Body of a sealed pneumatic three-jaw gripper, 300 a year. Heights are from the robot face, radii from the central axis. The jaw axes lie 120° apart, 46 mm high.
- Base cover: 8.5 mm thick, 90 mm spigot, six M5 screws 52 mm out and 14.5 mm either side of the jaw lines.
- Three M6 mounting bolts on a 100 mm circle, midway between jaws, driven from the front.
- Piston: 90 mm, tops out at 34 mm; 8 bar on either side.
- Stem bush: 30 mm seat, 4.8 mm long, above the piston.
- Slides: T-section, foot 29.92 x 12.92 mm, neck 19.6 mm wide; 10 mm travel; entered from outside.
- Wedge: three arms reaching 34 mm, lowered from above.
- Round jaws: 34.92 mm, bolted to the slides' outer ends; their backs lie 57 mm out when closed.
- End plates, 65 mm out: 38 mm pilot, four M4 on 38 x 35 mm, 2.6 kN sideways.
- Sheet cover at 68 mm on a 2 mm sponge gasket.
- Two G1/8 ports, one M5 vent.
- Sensor bracket: on the side of any arm, one M4 screw 60.5 mm out and 59 mm high.
- Seats for three 10 mm ejectors, 30 mm out, midway between jaws, open to the front.
- Coolant and grit.

Everything here must line up with everything else, so cylinder, guides and arms are milled from one block of 7075-T6. 300 a year doesn't call for a casting.

The 90 mm cylinder is bored straight into the block. Its roof is 5 mm thick.

The T-guides are 30 x 13 mm, which gives the slides 0.08 mm of play. Hard anodising leaves 0.055 mm and a hard running face. All three are cut in one clamping, so they share one centre and height. The 20 mm slots above them also let the wedge in.

Ledges at 50 mm height seat the M6 heads within reach from the front. The bolt holes leave 1.7 mm of wall to the bore, and 0.9 mm at its chamfered mouth.

A groove 1.4 mm deep squeezes the gasket by 30%. Each arm's end has a 38 mm recess that takes the end plate's side load.

The part in CadQuery (millimetres):

```python
"""Housing."""

import math
import cadquery as cq

ARMS = (0, 120, 240)
FLATS = (60, 180, 300)
PORT_FLAT = FLATS[0]
LABEL_FLAT = FLATS[1]
STROKE, RESERVE = 10, 1  # the reserve under the gripping piston takes up play, tolerances and the fingers' bending
LEAD_IN, BREAK = 0.5, 0.3
G18 = 9.728  # the major diameter of G1/8, ISO 228
TAP_DRILL = {4: 3.3, 5: 4.2, 8: 6.8, G18: 8.8}
CLEARANCE = {4: 4.3, 5: 5.5, 6: 6.6, 8: 8.4}
TAP_RUNOUT, SHORT_RUNOUT = 3, 1.5
PIN_PRESS = 0.01
CLOCK_PIN_D = 2.5
CLOCK_PIN_DEPTH = 3.5
CORD_GROOVE_DEPTH = 1.15
BASE_T = 8.5
TOP = 68
BODY_D, FLAT_R, ARM_FLAT_R = 126, 56, 58
LEDGE_D, LEDGE_LOW, LEDGE_TOP, LEDGE_CHAMFER = 139, 36.5, 50, 0.7
JAW_Z, ARM_W, ARM_H, ARM_CORNER = 46, 47, 44, 3
ARM_LOW = JAW_Z - ARM_H / 2
ARM_END = 65  # the seam to the end plate
CREASE_R, VALLEY_R, VALLEY_FILLET = 51, 41, 10
GROOVE_W, GROOVE_ROOT = 12, 51
MOUNT_R = 50  # three ISO 4762 M6 bolts, class 8.8 at 9 N m, to the robot's adapter
MOUNT_CHAMFER = 0.2  # no more than the fillet under a head needs, which leaves it 30 mm2 of seat
BASE_PIN_D = 5
BASE_PIN_AT = (47.5, -18)
BASE_PIN_DEPTH = 5.5
BASE_SCREW_AT = (52, 14.5)
BASE_THREAD = 11
EJECTOR_R, EJECTOR_D, EJECTOR_DEPTH = 30, 10, 12
LABEL_L, LABEL_H, LABEL_Z, LABEL_T = 24.5, 9.5, 36, 0.3
BORE, BORE_LEAD = 90, 0.8
SPIGOT_H = 4
PISTON_Z = BASE_T + SPIGOT_H + RESERVE
PISTON_T = 10
PISTON_LAND_H = 0.5
ROOF = PISTON_Z + PISTON_T + PISTON_LAND_H + STROKE
BUSH_D = 30
PORT_D, PORT_THREAD, AIRWAY_D = G18, 7, 3
PORT_A, PORT_B, PORT_PURGE = (-20, 17), (20, 36.5), (-8, 43)
DOWN_A_R, DOWN_B_R, DOWN_B_D, DOWN_B_DEPTH, PURGE_END_R, PURGE_THREAD = 47, 36.5, 4, 5, 19, 5
PORT_RING_D = 7
GUIDE_W, GUIDE_FLOOR, GUIDE_ROOF, GUIDE_END = 30, 39, 52, 51
SLOT_W, SLOT_END, SLOT_CORNER, SLOT_ROOT = 20, 57, 5, 15
JAW_ROOM_D = 36
GASKET_LINE, GASKET_GROOVE_W, GASKET_GROOVE_DEPTH = 2.25, 2.5, 1.4  # the groove's middle from the opening: it has a wall on both sides
PLATE_GRID = (38, 35)
PLATE_THREAD = 9
PLATE_PILOT_D = 38
PLATE_RECESS_DEPTH = 3.5
PLATE_PIN_AT = (-20.5, 11.5)
COVER_SCREW_AT = (37, 16.5)
COVER_INNER_R = 20.5
COVER_THREAD = 8.5
BRACKET_SCREW_R = (60.5, 69.5)
BRACKET_THREAD = 5.5
BRACKET_SCREW_Z = 59
OUTWARD = cq.Plane.named("YZ").location
SIDEWAYS = cq.Location((0, 0, 0), (1, 0, 0), -90)
UNDER = cq.Location((0, 0, 0), (1, 0, 0), 180)


def turned(angle, x, y):
    c, s = math.cos(math.radians(angle)), math.sin(math.radians(angle))
    return (x * c - y * s, x * s + y * c)


def around(angles, x, y=0, mirrored=False):
    return [turned(a, x, side * y) for a in angles for side in ((-1, 1) if mirrored else (1,))]


def grid(width, height):
    return [(i * width / 2, j * height / 2) for j in (1, -1) for i in (-1, 1)]


MOUNT_HOLES = around(FLATS, MOUNT_R)
BASE_PIN = turned(LABEL_FLAT, *BASE_PIN_AT)
BASE_SCREWS = around(ARMS, *BASE_SCREW_AT, mirrored=True)
COVER_SCREWS = around(ARMS, *COVER_SCREW_AT, mirrored=True) + around(FLATS, COVER_INNER_R)
EJECTOR_SEATS = around(FLATS, EJECTOR_R)
DOWN_A = turned(PORT_FLAT, DOWN_A_R, PORT_A[0])
DOWN_B = turned(PORT_FLAT, DOWN_B_R, PORT_B[0])


def about_axis(angle):
    return cq.Location((0, 0, 0), (0, 0, 1), angle)


def on_flat(angle, across, height, r=FLAT_R):
    return about_axis(angle) * cq.Location((r, across, height)) * OUTWARD


def hole(body, places, d, depth, lead=0):
    body = body.copyWorkplane(cq.Workplane("XY")).pushPoints(places).hole(d, depth)
    if lead:
        cone = cq.Solid.makeCone(d / 2 + lead, d / 2, lead, cq.Vector(0, 0, 0), cq.Vector(0, 0, -1))
        body = (
            body.copyWorkplane(cq.Workplane("XY"))
            .pushPoints(places)
            .cutEach(lambda loc: cone.moved(loc), True)
        )
    return body


def tapped(body, places, d, depth, runout=TAP_RUNOUT):
    body = hole(body, places, d, depth)
    return hole(body, places, TAP_DRILL[d], depth + runout)


def three_armed(points):
    """All corners of an outline from the half of one arm: (outward, across, radius), from the valley to the tip."""
    arm = [(x, -y, r) for x, y, r in points] + list(reversed(points[1:]))
    return [(*turned(a, x, y), r) for a in ARMS for x, y, r in arm]


def star(width, reach, corner, root):
    return three_armed([(width / 2 * math.tan(math.radians(30)), width / 2, root), (reach, width / 2, corner)])


def rounded_polygon(corners):
    outline = cq.Sketch().polygon([c[:2] for c in corners + corners[:1]])
    for x, y, r in corners:
        if r:
            outline = outline.reset().vertices(cq.selectors.NearestToPointSelector((x, y, 0))).fillet(r)
    return outline.reset()


def prism(outline, low, top):
    return cq.Workplane("XY", origin=(0, 0, low)).placeSketch(outline).extrude(top - low)


def slot_corners(grown):
    return star(SLOT_W + 2 * grown, SLOT_END + grown, SLOT_CORNER + grown, SLOT_ROOT - grown)


def slot_outline(grown=0):
    return rounded_polygon(slot_corners(grown))


def gasket_band(width, low, top):
    outer = prism(slot_outline(GASKET_LINE + width / 2), low, top)
    return outer.cut(prism(slot_outline(GASKET_LINE - width / 2), low, top))


def guide_outline(reach, width=GUIDE_W):
    return rounded_polygon(star(width, reach, 0, 0))


def flatted_circle(d, arm_flat, low, top):
    plane = cq.Workplane("XY", origin=(0, 0, low))
    disc = plane.circle(d / 2).extrude(top - low)
    for r, start in ((arm_flat, ARMS[0]), (FLAT_R, FLATS[0])):
        disc = disc.cut(
            cq.Workplane("XY", origin=(0, 0, low))
            .polarArray(r + d / 2, start, 360, 3)
            .rect(d, d)
            .extrude(top - low)
        )
    return disc


def lower_body(low, top):
    grooves = (
        cq.Workplane("XY", origin=(0, 0, low))
        .polarArray(GROOVE_ROOT + GROOVE_W, 0, 360, 3)
        .slot2D(2 * GROOVE_W, GROOVE_W)
        .extrude(top - low)
    )
    return flatted_circle(BODY_D, ARM_FLAT_R, low, top).cut(grooves)


def crown_outline():
    return rounded_polygon(three_armed([(*turned(FLATS[0], VALLEY_R, 0), VALLEY_FILLET), (CREASE_R, ARM_W / 2, 0), (ARM_END, ARM_W / 2, 0)]))


def inside_arm_ends(edge):
    return math.hypot(edge.Center().x, edge.Center().y) < ARM_END - 1


# Lower body, ledge and crown
housing = lower_body(BASE_T, ARM_LOW).faces("<Z").edges().chamfer(BREAK)
housing = housing.union(flatted_circle(BODY_D, ARM_FLAT_R, ARM_LOW, LEDGE_LOW))
ledge = (
    flatted_circle(LEDGE_D, ARM_END, LEDGE_LOW, LEDGE_TOP)
    .faces(">Z")
    .edges()
    .filter(inside_arm_ends)
    .chamfer(LEDGE_CHAMFER)
)
crown = (
    prism(crown_outline(), LEDGE_TOP, TOP)
    .faces(">Z")
    .edges()
    .filter(inside_arm_ends)
    .fillet(ARM_CORNER)
)
housing = housing.union(ledge).union(crown)
arm = (
    cq.Workplane("XY")
    .box(ARM_END - ARM_FLAT_R, ARM_W, ARM_H / 2, centered=(False, True, False))
    .edges("|X and <Z")
    .fillet(ARM_CORNER)
    .translate((ARM_FLAT_R, 0, ARM_LOW))
)
for a in ARMS:
    housing = housing.union(arm.rotate((0, 0, 0), (0, 0, 1), a))

# Cylinder and the seat of the stem bush
housing = hole(housing, [cq.Location((0, 0, BASE_T)) * UNDER], BORE, ROOF - BASE_T, BORE_LEAD)
housing = hole(housing, [cq.Location((0, 0, ROOF)) * UNDER], BUSH_D, GUIDE_FLOOR - ROOF, LEAD_IN)

# T-guides, the gasket's groove, the rooms of the round jaws and the end plates' seats
housing = housing.cut(prism(slot_outline(), GUIDE_FLOOR, TOP))
housing = housing.cut(prism(guide_outline(GUIDE_END), GUIDE_FLOOR, GUIDE_ROOF))
housing = housing.cut(gasket_band(GASKET_GROOVE_W, TOP - GASKET_GROOVE_DEPTH, TOP))
guide_lead = (
    cq.Workplane("ZY", origin=(GUIDE_END, 0, (GUIDE_FLOOR + GUIDE_ROOF) / 2))
    .rect(GUIDE_ROOF - GUIDE_FLOOR + 2 * LEAD_IN, GUIDE_W + 2 * LEAD_IN)
    .extrude(LEAD_IN, taper=45)
)
for a in ARMS:
    housing = housing.cut(guide_lead.rotate((0, 0, 0), (0, 0, 1), a))
seats = [on_flat(a, 0, JAW_Z, ARM_END) for a in ARMS]
housing = hole(housing, seats, JAW_ROOM_D, ARM_END - GUIDE_END)
housing = hole(housing, seats, PLATE_PILOT_D, PLATE_RECESS_DEPTH, BREAK)
plate_pins = [seat * cq.Location((*PLATE_PIN_AT, 0)) for seat in seats]
housing = hole(housing, plate_pins, CLOCK_PIN_D - PIN_PRESS, CLOCK_PIN_DEPTH, BREAK)
plate_screws = [seat * cq.Location((x, y, 0)) for seat in seats for x, y in grid(*PLATE_GRID)]
housing = tapped(housing, plate_screws, 4, PLATE_THREAD)

# Holes from above
housing = tapped(housing, [cq.Location((x, y, TOP)) for x, y in COVER_SCREWS], 4, COVER_THREAD)
housing = hole(housing, [cq.Location((x, y, TOP)) for x, y in EJECTOR_SEATS], EJECTOR_D, EJECTOR_DEPTH)
housing = hole(
    housing,
    [cq.Location((x, y, LEDGE_TOP)) for x, y in MOUNT_HOLES],
    CLEARANCE[6],
    LEDGE_TOP - BASE_T,
    MOUNT_CHAMFER,
)

# Holes from below
housing = tapped(housing, [cq.Location((x, y, BASE_T)) * UNDER for x, y in BASE_SCREWS], 5, BASE_THREAD)
housing = hole(housing, [cq.Location((*BASE_PIN, BASE_T)) * UNDER], BASE_PIN_D - PIN_PRESS, BASE_PIN_DEPTH, BREAK)
down_a = [cq.Location((*DOWN_A, BASE_T)) * UNDER]
housing = hole(housing, down_a, PORT_RING_D, CORD_GROOVE_DEPTH)
housing = hole(housing, down_a, AIRWAY_D, PORT_A[1] - BASE_T)
housing = hole(housing, [cq.Location((*DOWN_B, ROOF)) * UNDER], DOWN_B_D, DOWN_B_DEPTH)

# Ports
housing = tapped(housing, [on_flat(PORT_FLAT, *PORT_A), on_flat(PORT_FLAT, *PORT_B)], PORT_D, PORT_THREAD)
housing = hole(housing, [on_flat(PORT_FLAT, *PORT_B)], AIRWAY_D, FLAT_R - DOWN_B_R)
housing = tapped(housing, [on_flat(PORT_FLAT, *PORT_PURGE)], 5, PURGE_THREAD, FLAT_R - PURGE_END_R - PURGE_THREAD)

# Any arm takes the sensor bracket
bracket_screws = [
    about_axis(a) * cq.Location((BRACKET_SCREW_R[0], ARM_W / 2, BRACKET_SCREW_Z)) * SIDEWAYS for a in ARMS
]
housing = tapped(housing, bracket_screws, 4, BRACKET_THREAD, SHORT_RUNOUT)
label = cq.Workplane(cq.Plane(on_flat(LABEL_FLAT, 0, LABEL_Z))).slot2D(LABEL_L, LABEL_H).extrude(-LABEL_T)
housing = housing.cut(label)

result = housing
```
